- Joins one landing leg of a 24.5 kg drone to the underside of its deck.
- Datum: the middle of the leg's level-cut top, 6 mm below the deck. "Inward" is toward the drone's middle.
- Leg: rectangular tube 50 x 20 x 1, its top leaning 16° inward, its 50 mm side across the lean. Two M4 screws enter through its inner wall, 20 down from the top and 11 either side of the middle.
- Deck holes for M4, 14.5 either side of the middle: through bolts 29.6 inward, and screws from above 51.6 inward.
- The deck's edge crosses the leg's middle line about 8 outboard of the datum.
- At two of the four legs a screw head, 7.6 across and 2.2 high, stands out of the deck 13.1 inward and 14.5 to one side. The side differs between left and right.
- Hard landing: 441 N upward at the foot, 122 outboard of the datum.
- Mud and crop chemicals; 1,200 a year.

All the features that matter lie in one side view: a flat flange under the deck and a tongue that leans 16° into the leg. That suits a profile in 6063-T6, sawn into 46 mm lengths and then drilled. The lean needs no machining.

On landing the flange levers about the deck's edge, 114 mm inside the foot. If the two through bolts hold alone, they pull 441 × 114 / 38 = 1.3 kN. At the recesses for the screw heads, the weakest section of the 6 mm flange, this gives about 123 MPa, which 6063-T6 bears.

The tongue is 17.7 mm thick in an 18 mm opening and reaches 34 mm down the leg. It is hollow with 2 mm walls; the inner one is 2.5 mm at its top, and 6 mm only where the leg screws need thread. There is a recess on both sides, so one part fits left and right.

The model, in CadQuery:

```python
"""Leg socket, drawn in place: the origin is on the floor under the leg's tip, x outward, z up. The brief's datum is at x = -136.4, z = 441."""

import math
import cadquery as cq

DECK_TOP = 450
DECK_T = 3
DECK_UNDER = DECK_TOP - DECK_T
CLEAR = {3: 3.4, 4: 4.5, 5: 5.5}  # clearance holes, ISO 273 medium
LEG_LEAN = 16
LEG_W, LEG_T, LEG_WALL, LEG_FOOT, SOLE_H, PLUG_L, PLUG_PLAY = 50, 20, 1, -14, 14, 34, 0.15
LEG_BOLT_Y = 11
SOCKET_SCREW = 20
FLANGE_T, FLANGE_END, FLANGE_BOLT_X, FLANGE_SCREW_X, FLANGE_Y, FLANGE_RELIEF, FLANGE_WINDOW = 6, -195, -166, -188, 14.5, -149.5, 16


def cos(degrees):
    return math.cos(math.radians(degrees))


def spot(place, x=0.0, y=0.0, z=0.0):
    return tuple(round(v, 3) for v in (place * cq.Location((x, y, z))).toTuple()[0])


LEG_AXIS = cq.Location((LEG_FOOT, 0, SOLE_H), (0, -LEG_LEAN, 0))
LEG_L = (DECK_UNDER - FLANGE_T - SOLE_H) / cos(LEG_LEAN)
PLUG_T, PLUG_W = LEG_T - 2 * (LEG_WALL + PLUG_PLAY), LEG_W - 2 * (LEG_WALL + 1)


def socket_section():
    """(x, z) of the extrusion and of its void: a flange under the deck, and a tongue that leans into the leg."""
    on_leg = lambda x, down: spot(LEG_AXIS, x, 0, LEG_L - down)[::2]
    under, half = DECK_UNDER - FLANGE_T, PLUG_T / 2
    middle, nose = on_leg(0, 0)[0], LEG_T / 2 / cos(LEG_LEAN)
    outer = [(FLANGE_END, DECK_UNDER), (FLANGE_END, under), (middle - half / cos(LEG_LEAN), under), on_leg(-half, PLUG_L - 2), on_leg(1 - half, PLUG_L),
        on_leg(half - 1, PLUG_L), on_leg(half, PLUG_L - 2),
             (middle + half / cos(LEG_LEAN), under), (middle + nose, under), (middle + nose, DECK_UNDER)]
    thin, rib = (2 - half, 6 - half), (SOCKET_SCREW - 5, SOCKET_SCREW + 5)  # the wall is thick only where the screws enter
    return outer, [on_leg(thin[0] + 0.5, 0), on_leg(thin[0] + 0.5, rib[0] - 3), on_leg(thin[1], rib[0]), on_leg(thin[1], rib[1]), on_leg(thin[0], rib[1] + 2),
        on_leg(thin[0], PLUG_L - 2), on_leg(half - 2, PLUG_L - 2), on_leg(half - 2, 2)]


outer, void = socket_section()
part = cq.Workplane("XZ").polyline(outer).close().polyline(void).close().extrude(PLUG_W / 2, both=True)

deck = cq.Workplane("XY", origin=(0, 0, DECK_UNDER))
for x, diameter in ((FLANGE_SCREW_X, 4), (FLANGE_BOLT_X, CLEAR[4])):
    part = part.cut(deck.pushPoints([(x, -FLANGE_Y), (x, FLANGE_Y)]).circle(diameter / 2).extrude(-FLANGE_T))
part = part.cut(deck.center((FLANGE_SCREW_X + FLANGE_BOLT_X) / 2, 0).circle(FLANGE_WINDOW / 2).extrude(-FLANGE_T))
# room for the screw head that stands out of the deck, on either side
part = part.cut(deck.pushPoints([(FLANGE_RELIEF, -FLANGE_Y), (FLANGE_RELIEF, FLANGE_Y)]).circle(4.5).extrude(-2.6))

screw_plane = cq.Plane(LEG_AXIS * cq.Location((1, 0, LEG_L - SOCKET_SCREW), (0, -90, 0)))
part = part.cut(cq.Workplane(screw_plane).pushPoints([(0, -LEG_BOLT_Y), (0, LEG_BOLT_Y)]).circle(2).extrude(LEG_T))

result = part
```
